An underwater vehicle is lifted by a post that stands on its 20 mm HDPE deck. HDPE creeps, so something under the deck has to take the pull and spread it outward to the side frames, from which the rest of the vehicle hangs. Please design that piece.

Datum is the post's centre on the deck's underside, x to port, y aft:
- Post bolts: four M8 at x ±52, y ±65, tightened against your piece.
- Side frames: inner faces at x ±255.
- Water wells in the deck, 150 mm across, at x ±160, y −93. They must stay open.
- A cable plug 25 mm across comes down through a 28 mm hole in the post's foot at x 0, y −15. Its 9 mm lead then turns to starboard and needs the opening to run on 44 mm that way.

Lift is 2,400 N upward, jerk included. It hangs in sea water, and fitters' hands and leads pass its edges. 120 a year.

The piece works as a wide flat beam: the bolts pull its middle up, and its ends press on the deck beside the side frames. Flat stainless 316 plate does this, laser-cut in one outline, with no bend or weld.

The middle is 140 x 170 mm, round the four 9 mm bolt holes. Two arms run out to x ±250, 5 mm short of the side frames. They lie between y −12 and 100, so they pass 6 mm behind the wells and are 112 mm wide.

The worst section is where an arm leaves the middle, at x 70. With half the lift at the arm's end, 1,200 × 180 = 216,000 N mm on 112 × 8² / 6 = 1,195 mm³ gives 181 MPa. That is below 205 MPa at yield, and the real load is spread along the arm. But the arms' middle lies 44 mm aft of the post, which adds some twist, so the plate is to be proof-tested. At 6 mm it would be 321 MPa, so the plate is 8 mm.

The cable way is a slot 28 mm wide, 44 mm between its end centres, clear of all four bolts. Its edges and the outline are deburred after cutting, for hands and leads.

The model, in FreeCAD:

```python
"""Load plate. z = 0 is its lower face; its upper face, at z = 8, lies on the deck's underside."""

import FreeCAD as App
import Part
from FreeCAD import Vector

CLEARANCE = {2.5: 2.9, 3: 3.4, 4: 4.5, 5: 5.5, 6: 6.6, 8: 9, 10: 11}
POST_FOOT, POST_BOLTS = (140, 170, 8), [(x, y) for x in (-52, 52) for y in (-65, 65)]
POST_LEAD_Y, PLUG_HOLE, LEAD_SLOT = -15, 28, 44  # the mains lead's plug passes this hole, and the lead bends to starboard in a slot so long
LOAD_PLATE_T = 8
LOAD_BEAM = (500, 112, 44)


def lead_slot():
    """The mains lead's way through deck and load plate, from the post's middle."""
    r = PLUG_HOLE / 2
    x0, x1, y = -LEAD_SLOT, 0, POST_LEAD_Y
    return Part.Face(Part.Wire([
        Part.LineSegment(Vector(x0, y - r, 0), Vector(x1, y - r, 0)).toShape(),
        Part.Arc(Vector(x1, y - r, 0), Vector(x1 + r, y, 0), Vector(x1, y + r, 0)).toShape(),
        Part.LineSegment(Vector(x1, y + r, 0), Vector(x0, y + r, 0)).toShape(),
        Part.Arc(Vector(x0, y + r, 0), Vector(x0 - r, y, 0), Vector(x0, y - r, 0)).toShape(),
    ]))


def rounded_plate(length, width, height, radius, y=0):
    """A plate with rounded corners, its middle at (0, y)."""
    box = Part.makeBox(length, width, height, Vector(-length / 2, y - width / 2, 0))
    corners = [e for e in box.Edges if e.BoundBox.ZLength > height / 2]
    return box.makeFillet(radius, corners)


thickness = LOAD_PLATE_T
way = lead_slot()
arms = LOAD_BEAM

plate = rounded_plate(*POST_FOOT[:2], thickness, 18)
plate = plate.fuse(rounded_plate(*arms[:2], thickness, 18, arms[2])).removeSplitter()
holes = [Part.makeCylinder(CLEARANCE[8] / 2, thickness, Vector(x, y, 0)) for x, y in POST_BOLTS]
holes.append(way.extrude(Vector(0, 0, thickness)))
plate = plate.cut(holes)

result = plate
Part.show(result)
```
